- Carries the dial of a rotary switch in front of its steel frame plate. Positions are from the shaft's axis, heights from the plate's front.
- Two M4 screws with 6.8 mm heads clamp it to the plate, 24.5 mm left, one 29 mm above and one 36 mm below.
- The dial, 64 mm square and centred on the shaft, seats at height 22. Two M3 screws hold it, at (0, 14.5) and (13, -22).
- A roller and spring lie in the dial's open back, 8 mm wide, running up to the right at 45° to 33 mm from the axis. The bracket keeps them in.
- A 16 mm sleeve turns on the shaft up to height 6; a 13 mm hub passes through the dial's seat.
- For locking, a 3 mm thick nose sweeps from 10 to 27 mm below the axis, up to 2.5 mm behind the seat. It pushes sideways with 10 Nm / 19.2 mm = 520 N at most.
- Room: 29.9 mm left, 36 mm up, 43 mm down.
- Dry cabinet; 20,000 a year.

The bracket has to step 22 mm forward from the frame plate to the dial, so it is a Z: a foot under the two M4 screws, a web, and a flange behind the dial. The web stands 11 to 13.5 mm left of the axis, between the screw heads and the turning sleeve.

The flange reaches 27 mm to the right, which covers the end of the roller's spring. It is 63.4 mm high, just inside the dial's outline. The foot is taller, 77 mm, to reach both M4 screws, and the web narrows between them.

The sheet is 2.5 mm thick because the nose reaches that far in, so all of its entry bears on steel. The slot is 4 mm wide and 18 mm long, for the nose's whole sweep. The shaft's hole is 13.5 mm.

M3 threads in plain sheet would have 2.5 mm. Drawn collars make that 3.5 mm, or seven turns, without loose nuts behind.

At 20,000 a year a progressive die pierces, taps and bends it from DC01, which takes the drawn collars and the 1.5 mm inside bends. Zinc plating follows.

The part in CadQuery (millimetres):

```python
"""Dial bracket. The shaft's axis stands at x = 90, y = 3.5; the frame plate's front is at z = 18."""

import cadquery as cq

M4_CLEAR = 4.5
DECK_MID = 4.5
EAR_FLOOR = 16
TIE_X = 61
TIE_Y = 32.5
RIGHT_TIES = [(DECK_MID + TIE_X, s * TIE_Y) for s in (1, -1)]
STOUT, BEND_R = 2.5, 1.5  # the sheet's thickness, and the bends' inside radius
SHAFT_X, SHAFT_Y = SHAFT = (90, 3.5)
PLATE_LEFT, PLATE_RIGHT, PLATE_HALF = 60.1, 117, 38.5  # the left edge takes all the room on that side
SHEET = 2
PLATE_FRONT = EAR_FLOOR + SHEET
BRACKET_WEB, BRACKET_HALF, BRACKET_COLLAR = 76.5, 31.7, 1
JOURNAL = 13
DIAL_BACK = 40
DIAL_SCREWS = [(0, 14.5), (13, -22)]
NOSE_IN = 8.6
NOSE_SLOT = 26.75
NOSE_SLOT_W = 4


def nose_slot():
    """The padlock plate's nose swings through the dial into this slot of the steel bracket"""
    y0, y1 = -NOSE_SLOT - 0.7, -NOSE_IN - 0.8
    return (
        cq.Workplane("XY", origin=(SHAFT_X, SHAFT_Y, DIAL_BACK))
        .center(0, (y0 + y1) / 2)
        .rect(NOSE_SLOT_W, y1 - y0)
        .extrude(-STOUT)
        .edges("|Z")
        .fillet(0.5)
    )


low, high, outer = SHAFT_Y - BRACKET_HALF, SHAFT_Y + BRACKET_HALF, BEND_R + STOUT
foot_end, dial_start = BRACKET_WEB - BEND_R, BRACKET_WEB + outer  # where the bends run out
web_low, web_high = PLATE_FRONT + outer, DIAL_BACK - outer

bracket = (
    cq.Workplane("XZ")
    .moveTo(PLATE_LEFT, PLATE_FRONT)
    .lineTo(foot_end, PLATE_FRONT)
    .tangentArcPoint((BRACKET_WEB + STOUT, web_low), relative=False)
    .lineTo(BRACKET_WEB + STOUT, web_high)
    .tangentArcPoint((dial_start, DIAL_BACK - STOUT), relative=False)
    .lineTo(PLATE_RIGHT, DIAL_BACK - STOUT)
    .lineTo(PLATE_RIGHT, DIAL_BACK)
    .lineTo(dial_start, DIAL_BACK)
    .tangentArcPoint((BRACKET_WEB, web_high), relative=False)
    .lineTo(BRACKET_WEB, web_low)
    .tangentArcPoint((foot_end, PLATE_FRONT + STOUT), relative=False)
    .lineTo(PLATE_LEFT, PLATE_FRONT + STOUT)
    .close()
    .extrude(PLATE_HALF, both=True)
)

# the web narrows to the dial
web = (
    cq.Workplane("YZ")
    .polyline([
        (-PLATE_HALF, PLATE_FRONT), (PLATE_HALF, PLATE_FRONT), (PLATE_HALF, web_low), (high, web_high),
        (high, DIAL_BACK), (low, DIAL_BACK), (low, web_high), (-PLATE_HALF, web_low),
    ])
    .close()
    .extrude(PLATE_RIGHT)
)
bracket = bracket.intersect(web).edges("|Z").fillet(3)

screws = [(SHAFT_X + x, SHAFT_Y + y) for x, y in DIAL_SCREWS]
bracket = (
    bracket.copyWorkplane(cq.Workplane("XY", origin=(0, 0, DIAL_BACK)))
    .pushPoints(screws)  # tapped collars
    .circle((3 + STOUT) / 2)
    .extrude(-(STOUT + BRACKET_COLLAR))
    .pushPoints(screws)
    .hole(3)
    .pushPoints(RIGHT_TIES)
    .hole(M4_CLEAR)
    .pushPoints([SHAFT])
    .hole(JOURNAL + 0.5)
    .cut(nose_slot())
)

result = bracket
```
